The front flange of a motor spindle has a ring channel for cooling water, open toward the motor. This part closes it. Distances run rearward from the face in which the channel opens.
- Flange: recess of 124 mm bore. The channel is 10 mm wide on a 96 mm circle. On each side of it, at 80 and 112 mm mean diameter, a 2 mm O-ring lies in a groove 2.5 mm wide and 1.5 mm deep.
- Motor housing: its register, 114 mm inside and 124 mm outside, ends 6 mm behind the face and holds the part. The joint between flange and housing must still close fully.
- Water-glycol at 4 bar. None may reach the winding behind.
- The rotor, 65.2 mm across, passes through at assembly.
- 300 a year.

Between the two seals the water pushes with 0.4 x pi/4 x (112² - 80²) = 1.9 kN, and only the register, outside 114 mm, holds against it. A flat ring that nearly fills the 6 mm of room is stiff enough to keep the inner seal squeezed, and it needs no screws.

I make it 5.9 mm thick. The 0.1 mm left over lets flange and housing meet face to face, and the O-rings still have 2 - 1.5 - 0.1 = 0.4 mm of squeeze. At 123.84 mm the outside drops loosely into the 124 mm recess, since the lid centres nothing.

The 70 mm bore lets the rotor through with 2.4 mm to spare all round. It still covers the inner groove, which begins at 77.5 mm.

The ring is turned from stainless steel 303, because its sealing face lies in water-glycol and rust there would open a path to the winding.

The part in build123d (millimetres):

```python
"""Jacket lid. Closes the flange's water channel; the housing's register holds it."""

from dataclasses import dataclass
from math import dist
from build123d import *

EDGE = 0.4  # chamfer on turned edges
LOOSE = 0.16
BODY_BORE = 124
FLANGE_D = 190
LID_D = 70
LID_T = 6
LID_PLAY = 0.1


def steps(z, *lengths):
    """Corners (diameter, z) of a turned face, from (diameter, to z) or, for a cone, (diameter, diameter, to z)."""
    corners = []
    for *diameters, end in lengths:
        corners += [p for p in [(diameters[0], z), (diameters[-1], end)] if p not in corners[-1:]]
        z = end
    return corners


@dataclass
class Section:
    """A turned piece. Grooves (outside) and recesses (inside) are (root diameter, from z, to z)."""
    outside: list
    inside: list
    grooves: list = ()
    recesses: list = ()
    edge: float = EDGE

    def outline(self):
        """Corners (radius, z), with the square outer corners chamfered."""
        corners, outline = [(d / 2, z) for d, z in self.outside + self.inside[::-1]], []
        for a, b, c in zip(corners[-1:] + corners, corners, corners[1:] + corners[:1]):
            turn = ((b[0] - a[0]) * (c[1] - b[1]) - (b[1] - a[1]) * (c[0] - b[0])) / dist(a, b) / dist(b, c)
            if self.edge and b[0] and turn > 0.95 and min(dist(a, b), dist(b, c)) > 1.5 * self.edge:
                outline += [tuple(v + (w - v) * self.edge / dist(b, p) for v, w in zip(b, p)) for p in (a, c)]
            else:
                outline.append(b)
        return outline


def spun(corners):
    with BuildPart() as part:
        with BuildSketch(Plane.XZ):
            Polygon(*corners, align=None)
        revolve(axis=Axis.Z)
    return part.part


def tube(outside, bore, start, end):
    return spun([(bore / 2, start), (outside / 2, start), (outside / 2, end), (bore / 2, end)])


def turn(section):
    add(spun(section.outline()))
    for root, start, end in section.grooves:
        add(tube(FLANGE_D, root, start, end), mode=Mode.SUBTRACT)
    for root, start, end in section.recesses:
        add(tube(root, 0, start, end), mode=Mode.SUBTRACT)


JACKET_LID = Section(steps(0, (BODY_BORE - LOOSE, LID_T - LID_PLAY)), steps(0, (LID_D, LID_T - LID_PLAY)))

with BuildPart() as lid:
    turn(JACKET_LID)

result = lid.part
```
